This arm of a 120 kg robot swings ±70° at the shoulder and carries the elbow 950 mm above. Origin: shoulder axis, mid-width; x forward, y left. Left: reducer output, face at y 171, spigot 140, eight M16 on 200. Right: two bearings, 110 outside, y −46 to −124; a crank beyond −133. Frame cheeks: |y| 205. Elbow, each side: bearing 100 outside, |y| 124 to 147, 90 x 8 seal from 113; the upper arm fills |y| < 108. A linkage folds in behind x −90, |y| < 100, z 180 to 600, against 80 x 60 buffers at y ±70: (x −86, z 302) facing back, (−100, 653) tilted 14.5° up. Fixed buffers strike at y 165: (−160, 172) from behind, (−92, 196) from above. A 21 mm cable, whose plugs need 45, climbs inside. Peak torque 7,000 N m; 1,200 J per stop; 1,500 a year.

The arm is bent and twisted at once and has a cable inside, so it is a closed box. At 1,500 a year I cast it in ductile iron, on its side, with cores. Walls are 13 mm. The box is 260 wide and tapers from 306 deep at z 200 to 180 at z 660, as the bending moment falls toward the elbow.

A channel 208 wide in the back lets the linkage fold in. Its floor is lined with the same 13 mm, so the box stays closed, and cross ribs behind the four buffers lead their blow into the flanks. A lug on the left reaches y 194 for the fixed buffers, 11 clear of the cheek.

The fork's prongs are 41 thick and start at 112, which leaves 4 beside the upper arm. The right-hand bearings share one straight bore, so their outer rings can float and the reducer alone locates the arm. Windows in floor, roof and left flank hold the core, and 45 mm holes pass the plugs.

The part in build123d (millimetres):

```python
"""Lower arm."""

import math
from functools import cache
from typing import NamedTuple
from build123d import *

FRONT, BACK, LEFT, RIGHT, UP, DOWN = (1, 0, 0), (-1, 0, 0), (0, 1, 0), (0, -1, 0), (0, 0, 1), (0, 0, -1)
SIDES = (1, -1)  # left, right
PITCH = {4: 0.7, 5: 0.8, 6: 1, 8: 1.25, 10: 1.5, 12: 1.75, 16: 2, 20: 2.5, 30: 3.5, 36: 2}


class Seat(NamedTuple):
    """A round machined face or bore. Its floor lies at `at`, whose z points out of the metal."""
    at: Location
    d: float
    height: float
    cored: float = 0  # the opening that is there before
    boss: float = 0  # a spigot that is left standing
    fit: bool = False  # finished to size, with a lead-in
    island: float = 0  # the middle that the cutter stays out of


class Flat(NamedTuple):
    """A milled plane face."""
    at: Location
    length: float
    width: float


class Groove(NamedTuple):
    """A snap ring's groove in a bore."""
    at: Location
    d: float
    width: float


class Keyway(NamedTuple):
    """A round-ended slot for a parallel key, DIN 6885 A. Its floor lies at `at`, whose x runs along it."""
    at: Location
    length: float
    width: float
    depth: float
    height: float  # of the key


class Holes(NamedTuple):
    """A pattern of holes in the face at `at`, whose z points out of the metal."""
    at: Location
    points: list
    d: float
    depth: float
    thread: float = 0  # tapped length
    sink: tuple = ()  # counterbore: diameter, depth
    reamed: bool = False
    fine: float = 0  # the pitch of a fine thread
    eased: bool = False  # it stays open, so its mouth is countersunk

    def places(self, lift=0.0):
        return [self.at * Pos(x, y, lift) for x, y in self.points]

    @property
    def pitch(self):
        return self.fine or PITCH[self.d]

    @property
    def drill(self):
        return round(self.d - self.pitch + 0.01, 1) if self.thread else self.d

    @property
    def point(self):
        return 0 if self.thread and self.drill > 30 else self.drill / 2 / math.tan(math.radians(59))


class Spots(NamedTuple):
    """Spot faces for screw heads. They lie at `at`, under the cast skin, and its z points out of the metal."""
    at: Location
    points: list
    d: float
    hole: float = 0  # through which the cutter comes from behind

    def places(self):
        return [self.at * Pos(x, y) for x, y in self.points]


class Bearing(NamedTuple):
    name: str
    kind: str
    bore: float
    outer: float
    width: float
    grams: float
    inner_share: float = 0.5  # of the mass

    @property
    def journal(self):
        """Within m6, or toward the top of k6 for the small bearings."""
        return self.bore + (0.02 if self.bore > 20 else 0.012)

    @property
    def seat(self):
        """N7."""
        return self.outer - 0.02


def on(x, y, z, way=UP):
    """A place whose z points along `way`."""
    return Plane((x, y, z), x_dir=LEFT if way in (FRONT, BACK) else FRONT, z_dir=way).location


def flank(side, x, y, z):
    """A place on the left or right flank, facing outward."""
    return on(x, side * y, z, (0, side, 0))


def polar(radius, angle):
    return radius * math.cos(math.radians(angle)), radius * math.sin(math.radians(angle))


def circle_of(count, d, start=0.5):
    return [polar(d / 2, 360 * (k + start) / count) for k in range(count)]


def corners_of(length, width):
    return [(i * length / 2, j * width / 2) for i, j in ((1, 1), (-1, 1), (-1, -1), (1, -1))]


def tapped(at, points, d, length, eased=False):
    return Holes(at, points, d, length + 3 * PITCH[d], length, eased=eased)


def zero_mark(at):
    """A drilled dot that faces its mate, or a zero plate's notch, when the axis stands at 0"""
    return Holes(at, CENTRE, 3, 1.5)


def mirrored(half):
    """A whole outline from its half on one side of the first axis."""
    return half + [(p[0], -p[1], *p[2:]) for p in half[::-1] if p[1]]


def outline(at, corners, inset=0.0):
    """A sketch through corners (x, y) or (x, y, radius)."""
    with BuildSketch(Plane(at)) as sketch:
        area = sum(a[0] * b[1] - a[1] * b[0] for a, b in zip(corners, corners[1:] + corners[:1]))
        Polygon(*[c[:2] for c in (corners if area > 0 else corners[::-1])], align=None)
        for x, y, radius in (c for c in corners if len(c) > 2):
            fillet(sketch.vertices().sort_by_distance((x, y, 0))[0], radius)
        if inset:
            offset(amount=-inset, kind=Kind.INTERSECTION)
    return sketch.sketch


def oblong(x0, x1, y0, y1, radius=0):
    return [(x, y, radius) if radius else (x, y) for x, y in ((x0, y0), (x1, y0), (x1, y1), (x0, y1))]


def panel(length, width, radius=6):
    return oblong(-length / 2, length / 2, -width / 2, width / 2, radius)


CENTRE = [(0, 0)]
LOWER_ARM = 950
STOCK, SPOT = 3, 2  # machining allowance on castings, and that of their spot faces
LEAD_IN, RIM_BREAK = 0.8, 0.5
EARTH_BOSS = 22
BOSS_STOCK = 0.5
CASE_TOP = 34
OUTPUT_FACE = -75
OUTPUT_SPIGOT = 140
HUB_RELIEF = 132
OUTPUT_BOLTS = circle_of(8, 200)
MOTOR_PLATE = 20
SHOULDER_BEARING = Bearing("Shoulder bearing", "sealed spherical roller bearing BS2-2212-2RS C4, greased for life", 60, 110, 34, 1300)
ELBOW_BEARING = Bearing("Elbow bearing", "taper roller bearing 32013X", 65, 100, 23, 640)


def hub_cuts(at):
    """The face that a reducer's output is bolted to."""
    return {"hub face": Seat(at, 262, STOCK + 1, cored=HUB_RELIEF), "hub register": Seat(at * Pos(0, 0, -6), OUTPUT_SPIGOT, 6, cored=HUB_RELIEF, fit=True),
            "hub threads": tapped(at, OUTPUT_BOLTS, 16, 29)}


RING_OUT = 300
RING_R = 225
REDUCER_Y = RING_OUT - MOTOR_PLATE - CASE_TOP
HUB_Y = REDUCER_Y + OUTPUT_FACE
BUSH_HOLE = 45  # it passes the cable's plugs, one at a time
DAMPER_PAD = (80, 60)
DAMPER_SCREWS = [(-24, 0), (24, 0)]
DAMPER_LAND = panel(DAMPER_PAD[0] + 4, DAMPER_PAD[1] + 1, 4)
ZERO_2 = -36
STOP_LUG_Y = 194
ARM_ROWS = [(40, -150, 158, 130), (200, -160, 146, 130), (330, -128, 132, 130), (660, -90, 90, 130), (770, -77, 79, 153), (812, -72, 75, 153)]  # z, back, front, half width
ARM_WALL, ARM_CREST, ARM_FLOOR = 13, 6, 190
ARM_HUB_R, ARM_HUB_IN = 160, 60
FORK_IN, FORK_OUT, FORK_R, ELBOW_SEAT = 112, 153, 68, 124
SUPPORT_OUT, SUPPORT_SEAT = 130, 46  # the crank's bearings
ARM_LUG = [(-160, 218, 4), (-52, 183, 4), (-66, 146, 10), (-122, 162, 8), (-124, 126, 10), (-160, 126, 4)]
CHANNEL_X, CHANNEL_HALF, CHANNEL_TOP = -86, 104, 606
FOLD_Y = 70
LOWER_SEAT, UPPER_SEAT = Pos(CHANNEL_X, 0, 302) * Rot(0, -90, 0), Pos(-100, 0, 653) * Rot(0, -75.5, 0)
LOWER_DAMPERS, UPPER_DAMPERS = ([seat * Pos(0, side * FOLD_Y) for side in SIDES] for seat in (LOWER_SEAT, UPPER_SEAT))
ROOF_PLATE_THICK = 4.76
FLANK_PLATE, FLANK_RECESS = panel(92, 36), 9  # it is sunk, so that its screws pass the frame's damper
ARM = {
    "equipment holes left": Holes(flank(1, 0, 130, 480), corners_of(80, 240), 8, 18, 17),
    "equipment holes right": Holes(flank(-1, 0, 130, 480), corners_of(80, 240), 8, 18, 17),
    **hub_cuts(flank(1, 0, HUB_Y, 0)),
    "right support bore": Seat(flank(-1, 0, SUPPORT_SEAT - 3, 0), SHOULDER_BEARING.outer, SUPPORT_OUT - SUPPORT_SEAT + 3, cored=98, fit=True),  # the rings float; the reducers locate both links
    "floor bush": Holes(on(20, 15, ARM_FLOOR - ARM_WALL, DOWN), CENTRE, BUSH_HOLE, ARM_WALL + 2),
    "roof bush": Holes(on(15, 0, ARM_ROWS[-1][0]), CENTRE, BUSH_HOLE, ARM_WALL + 2),
    "earth": tapped(on(15, -76, ARM_ROWS[-1][0] + ROOF_PLATE_THICK + 1), CENTRE, 6, 13),
    "roof plate": Holes(on(0, 0, ARM_ROWS[-1][0]), corners_of(90, 172), 6, ARM_WALL + 4, ARM_WALL + 3),
    "flank plate": Holes(Pos(66, 0, 258) * Rot(0, 30, 0) * flank(1, 0, ARM_ROWS[1][3] - FLANK_RECESS, 0), [(-32, 0), (32, 0)], 6, ARM_WALL + 4, ARM_WALL + 3),
    **{f"damper {k + 1}": tapped(at, DAMPER_SCREWS, 8, 15) for k, at in enumerate(LOWER_DAMPERS + UPPER_DAMPERS)},
    "zero mark": zero_mark(Rot(0, ZERO_2, 0) * flank(1, 0, STOP_LUG_Y, RING_R + 18)),
}
for side, hand in zip(SIDES, ("left", "right")):
    ARM |= {
        f"{hand} seal bore": Seat(flank(side, 0, FORK_IN - 1, LOWER_ARM), 90, FORK_OUT - FORK_IN + 1, cored=84),
        f"{hand} elbow bore": Seat(flank(side, 0, ELBOW_SEAT, LOWER_ARM), ELBOW_BEARING.seat, FORK_OUT - ELBOW_SEAT, cored=90, fit=True),
    }
CUT = Mode.SUBTRACT


def side_view(y):
    """The place of an outline given as (x, z); its z points to the right."""
    return on(0, y, 0, RIGHT)


def block(sketch, amount, edge=0.0, taper=0.0):
    """An extrusion whose far edges are rounded."""
    with BuildPart() as part:
        extrude(sketch, amount, taper=taper)
        if edge:
            way = sketch.faces()[0].normal_at() * amount
            fillet(part.faces().sort_by(Axis((0, 0, 0), way))[-1].edges(), edge)
    return part.part


def web(corners, y0, y1, edge=0.0, taper=0.0, inset=0.0):
    """An outline (x, z) drawn across from y0 to y1."""
    return block(outline(side_view(y0), corners, inset), y0 - y1, edge, taper)


def spun(points):
    """A solid of revolution about z through corners (r, z) or (r, z, radius)."""
    with BuildPart() as part:
        revolve(outline(side_view(0), points), Axis.Z)
    return part.part


def drum(at, d, z0, z1, bore=0.0, edge=0.0, taper=0.0):
    """A cylinder or ring from z0 to z1, which narrows and is rounded toward z1."""
    lean = abs(z1 - z0) * math.tan(math.radians(taper))
    tip = (d / 2 - lean, z1, edge) if edge else (d / 2 - lean, z1)
    return spun([(bore / 2, z0), (d / 2, z0), tip, (bore / 2 + lean if bore else 0, z1)]).moved(at)


def cutter(cut):
    """The room that one machined feature takes away."""
    if isinstance(cut, Flat):
        return block(outline(Pos(), corners_of(cut.length, cut.width)), STOCK + 1)
    if isinstance(cut, Groove):
        return drum(Pos(), cut.d, 0, cut.width)
    if isinstance(cut, Keyway):
        return make_key(cut)
    if isinstance(cut, Spots):
        return drum(Pos(), cut.d, 0, 2 * SPOT)
    r = cut.d / 2
    if isinstance(cut, Seat):
        inner, top = (cut.boss or cut.island) / 2, cut.height
        if cut.fit and cut.boss:
            return spun([(inner, 0), (r, 0), (r, top + 0.2), (inner - LEAD_IN - 0.2, top + 0.2), (inner, top - LEAD_IN)])
        mouth = [(r, top - LEAD_IN), (r + LEAD_IN + 0.2, top + 0.2)] if cut.fit else [(r, top + 0.2)]
        return spun([(inner, 0), (r, 0), *mouth, (inner, top + 0.2)])
    mouth = [(cut.sink[0] / 2, 1), (cut.sink[0] / 2, -cut.sink[1]), (r, -cut.sink[1])] if cut.sink else [(r, 1)]
    if cut.eased:
        mouth = [(r + RIM_BREAK + 1, 1), (r, -RIM_BREAK)]
    thread = [(r, -cut.thread), (cut.drill / 2, -cut.thread)] if cut.thread else []
    return spun([(0, 1), *mouth, *thread, (cut.drill / 2, -cut.depth), (0, -cut.depth - cut.point)])


def machine(*cuts):
    """Takes seats, faces, grooves and holes out of the part that is being built."""
    for cut in cuts:
        tool = cutter(cut)
        with Locations(*(cut.places() if isinstance(cut, (Holes, Spots)) else [cut.at])):
            add(tool, mode=CUT)


def earth_boss(holes):
    return drum(holes.at, EARTH_BOSS, -12, BOSS_STOCK, taper=5)


def earth_faces(cuts):
    """What the wheel takes off the earth bosses."""
    return {f"{name} face": Spots(holes.at, CENTRE, EARTH_BOSS) for name, holes in cuts.items() if name.endswith("earth")}


def hub_relief(cuts):
    return drum(cuts["hub face"].at, HUB_RELIEF, STOCK + 1, -9, edge=2)


def arm_trunk(rows, inset=0.0):
    """The lower arm's box section, with a crest along the parting on its front and back."""
    with BuildPart() as part:
        sections = []
        for z, back, front, half in rows:
            back, front, half, radius = back + inset, front - inset, half - inset, max(18 - inset, 8)
            sections.append(outline(on(0, 0, z), mirrored([(front, 0), (front - ARM_CREST, half, radius), (back + ARM_CREST, half, radius), (back, 0)])))
        loft(sections, ruled=True)
    return part.part


@cache
def lower_arm_casting():
    roof = ARM_ROWS[-1][0]
    with BuildPart() as part:
        add(arm_trunk(ARM_ROWS))
        add(web([(front + 3, z) for z, _, front, _ in ARM_ROWS] + [(front - 5, z) for z, _, front, _ in ARM_ROWS[::-1]], -5, 5))
        add(arm_trunk([(ARM_FLOOR, *ARM_ROWS[1][1:]), *ARM_ROWS[2:-1], (roof - ARM_WALL, *ARM_ROWS[-1][1:])], ARM_WALL), mode=CUT)
        # Channel for the parallel bar
        lining = web(oblong(-200, CHANNEL_X + ARM_WALL, ARM_FLOOR - 1, CHANNEL_TOP + ARM_WALL), -CHANNEL_HALF - 20, CHANNEL_HALF + 20)
        add(lining & arm_trunk(ARM_ROWS, 2))
        # Cross ribs behind the dampers lead the blow into the flanks
        for seat, near, far in ((LOWER_SEAT, 5, 30), (UPPER_SEAT, 22, 44)):
            extrude(outline(seat * Pos(0, 0, -far), panel(DAMPER_PAD[0], 2 * (CHANNEL_HALF + 16), 0)), far - near)
        for at in UPPER_DAMPERS:
            extrude(outline(at, DAMPER_LAND), -30)
        add(web(oblong(-200, CHANNEL_X, ARM_FLOOR - ARM_WALL - 10, CHANNEL_TOP), -CHANNEL_HALF, CHANNEL_HALF), mode=CUT)
        # Open below, for the cable and the crank's bearings
        extrude(outline(Pos(), oblong(-200, 132, -112, 88, 12)), ARM_FLOOR - ARM_WALL, mode=CUT)
        # Windows for the core's prints
        extrude(outline(on(0, 0, ARM_FLOOR), oblong(-70, -15, -80, 70, 20)), ARM_WALL + 1, both=True, mode=CUT)
        extrude(outline(on(0, 0, roof), oblong(-48, -14, -72, 72, 14)), -ARM_WALL - 1, mode=CUT)
        extrude(outline(ARM["flank plate"].at, FLANK_PLATE, -10), -ARM_WALL)
        extrude(outline(ARM["flank plate"].at, FLANK_PLATE, -2), FLANK_RECESS + 1, mode=CUT)
        extrude(outline(ARM["flank plate"].at, panel(44, 22, 10)), -ARM_WALL - 1, mode=CUT)
        hub = on(0, 0, 0, LEFT)
        add(drum(hub, 2 * ARM_HUB_R, ARM_HUB_IN, 150, edge=10))
        add(drum(hub, 254, 140, HUB_Y + STOCK))
        add(web(ARM_LUG, 104, STOP_LUG_Y, 3))
        add(drum(hub, 2 * ARM_HUB_R - 36, ARM_HUB_IN - 1, 128, edge=15), mode=CUT)
        add(hub_relief(ARM), mode=CUT)
        support = on(0, 0, 0, RIGHT)
        add(web([(-140, 60), (-62, -82, 70), (62, -82, 70), (140, 60)], -108, -SUPPORT_OUT + 1))
        add(drum(support, 156, SUPPORT_OUT, SUPPORT_SEAT - 10, edge=6))
        add(web(oblong(-10, 10, 60, ARM_FLOOR - 5), -56, -115))
        add(drum(support, 98, 30, SUPPORT_OUT + 1), mode=CUT)
        for side in SIDES:
            add(web([(-FORK_R + 4, roof - 30), (FORK_R - 1, roof - 30), (FORK_R, LOWER_ARM + FORK_R, FORK_R - 2), (-FORK_R, LOWER_ARM + FORK_R, FORK_R - 2)], side * FORK_IN, side * (FORK_OUT - 1), 10))
            add(drum(flank(side, 0, 0, LOWER_ARM), 114, FORK_IN + 5, FORK_OUT))
            add(drum(flank(side, 0, 0, LOWER_ARM), 84, FORK_IN - 1, FORK_OUT + 1), mode=CUT)
            root = [(FORK_IN + 2, roof - 2), (FORK_IN + 2, roof + 13), (FORK_IN, roof + 13), (FORK_IN, roof, 12), (FORK_IN - 13, roof), (FORK_IN - 13, roof - 2)]
            extrude(outline(on(0, 0, 0, FRONT), [(side * y, *rest) for y, *rest in root]), FORK_R - 6, both=True)
        add(earth_boss(ARM["earth"]))
    return part.part


def make_key(keyway):
    with BuildPart() as part:
        with BuildSketch():
            SlotOverall(keyway.length, keyway.width)
        extrude(amount=keyway.height)
    return part.part


blank = lower_arm_casting()
cuts = ARM | earth_faces(ARM)

with BuildPart() as part:
    add(blank)
    machine(*cuts.values())

result = part.part
```
